- Separates a curved sensor board from the coil ends of a wheel motor, and gives it a surface to be glued to.
- Coils: their copper lies between radius 34.4 and 49.1 from the motor's axis, with a lumpy top.
- Board: a sector from radius 30.5 to 54, spanning 96 degrees, with solder joints on it.
- Five wires come up through the board at radius 32.5.
- Three sensors hang from the board between radius 51 and 52.5, with their legs at 51.75.
- Varnish is brushed on afterwards; nothing moves.
- 20,000 a year, one to a motor.

Only the enamel would lie between board and coils without this part, so a tough film is needed, and no stiffness. PET film of 0.5 mm, cut on a steel-rule die, does it.

The shape is one sector, from radius 34.4 to 50. That covers all the copper under the board. It also stops 1 mm short of the sensors and well outside the wires at 32.5, so the film needs no holes and can't foul a leg or a joint.

It spans 98 degrees, one degree more than the board at each end, so a small error in placing doesn't leave a board edge on bare coils. The four corners are rounded to 1 mm.

CAD program (OpenSCAD, mm):

```openscad
// Hall pad.

$fn = 96;

TOOTH_HEAD_R = 50;
COIL_ROOT_R = 34.4;
HALL_ANGLES = [-130, -90, -50];  // three slots apart: 240 electrical degrees
HALL_BOARD_SPAN = 96;
PAD_T = 0.5;

function arc(r, from, to, steps) =
    [for (i = [0:steps]) let (a = from + (to - from) * i / steps) r * [cos(a), sin(a)]];

// A piece of a ring about the angle middle.
module sector(inner_r, outer_r, span, middle = 0, corner = 0) {
    start = middle - span / 2;
    end = middle + span / 2;
    steps = ceil(span);
    offset(r = corner)
        offset(delta = -corner)
            polygon(concat(
                arc(outer_r, start, end, steps),
                arc(inner_r, end, start, steps)
            ));
}

module hall_pad_face() {
    sector(COIL_ROOT_R, TOOTH_HEAD_R, HALL_BOARD_SPAN + 2, HALL_ANGLES[1], corner = 1);
}

linear_extrude(PAD_T)
    hall_pad_face();
```
